This is the tyre of a small indoor robot car that drives and turns on two wheels. Datum: the wheel's axis and the hub's middle plane.

- The axle runs 21.5 mm above the floor.
- Hub: two seats 27.5 mm across, one on each side of a raised band that is 29.5 mm across and 11 mm wide. The hub's rim is 16 mm wide.
- The tyre must stay on by itself, and go on and come off by hand.
- Room: 25 mm from the axis, and 12 mm to each side of the middle plane.
- Load: 12 N when the robot is set down hard; up to 0.04 N m of drive torque.
- It needs grip on smooth floors and table tops, in every direction of turn.
- 10,000 a year.

Grip on smooth floors and a stretch fit both call for soft rubber, so the tyre is compression moulded in natural rubber. It is 43 mm across, as the axle height demands, and 19 mm wide.

Its two beads have a 26.5 mm bore and are stretched 1 mm, or 3.8 %, over the hub's seats. They lie against the sides of the 11 mm band, which keeps the tyre from walking sideways.

Between the beads it is hollow, with a 2.8 mm wall at crown and sides, so the tread can give. The hollow is 37.4 mm across inside a 26.5 mm bore, so the bore stretches by about 40 % as the tyre is stripped off its core; natural rubber allows that.

Each side has 20 slanted grooves, 1.5 mm wide and 1.1 mm deep. The two rows are staggered by half a pitch, so the contact patch never has a groove at the same place on both sides. About 1.5 mm of rubber remains under them at the thinnest place.

The model, in CadQuery:

```python
"""Tyre."""

import cadquery as cq

TYRE_D = 43
TYRE_W = 19
TYRE_WALL, TYRE_SHOULDER = 2.8, 4.5
TYRE_GRIP = 1  # the beads are drawn free, and stretched by this over the hub
GROOVES, GROOVE_W, GROOVE_DEPTH, GROOVE_SLANT = 20, 1.5, 1.1, 12
HUB_D = 27.5
HUB_BAND_W = 11


def tyre_room():
    """Half the section of the tyre's hollow, and of its bore."""
    crown, side, bead = TYRE_D / 2 - TYRE_WALL, TYRE_W / 2 - TYRE_WALL, (HUB_D - TYRE_GRIP) / 2
    points = [(0, -HUB_BAND_W / 2), (bead, -HUB_BAND_W / 2), (bead + 2, -side), (crown, -side),
              (crown, side), (bead + 2, side), (bead, HUB_BAND_W / 2), (0, HUB_BAND_W / 2)]
    return (
        cq.Sketch()
        .polygon(points + points[:1])
        .vertices(">X")
        .fillet(TYRE_SHOULDER - TYRE_WALL + 0.4)
        .reset()
    )


crown, half, bead = TYRE_D / 2, TYRE_W / 2, (HUB_D - TYRE_GRIP) / 2
floor = crown - GROOVE_DEPTH
groove = (
    cq.Workplane("XZ")
    .polyline([(floor, 0.3), (crown + 1, 0.3), (crown + 1, half + 1), (crown - 3.4, half + 1), (crown - 3.4, half - 0.8),
               (floor - 0.9, half - 2.3), (floor - 0.1, half - 4.5)])
    .close()
    .extrude(GROOVE_W / 2, both=True)
)
slanted = groove.rotate((0, 0, half / 2), (1, 0, half / 2), GROOVE_SLANT)
mirrored = slanted.mirror("XY")

side = [(bead, half - 2.4), (HUB_D / 2, half - 1.2), (HUB_D / 2 + 1.2, half), (crown, half)]
outline = [(x, -z) for x, z in side] + side[::-1]
section = cq.Sketch().polygon(outline + outline[:1]).vertices(">X").fillet(TYRE_SHOULDER).reset()

tyre = cq.Workplane("XZ").placeSketch(section).revolve(360, (0, 0, 0), (0, 1, 0))
room = cq.Workplane("XZ").placeSketch(tyre_room()).revolve(360, (0, 0, 0), (0, 1, 0))
upper = (
    cq.Workplane("XY")
    .polarArray(0, 0, 360, GROOVES)
    .eachpoint(lambda loc: slanted.val().moved(loc))
)
lower = (
    cq.Workplane("XY")
    .polarArray(0, 180 / GROOVES, 360, GROOVES)
    .eachpoint(lambda loc: mirrored.val().moved(loc))
)

result = tyre.cut(room).cut(upper).cut(lower)
```
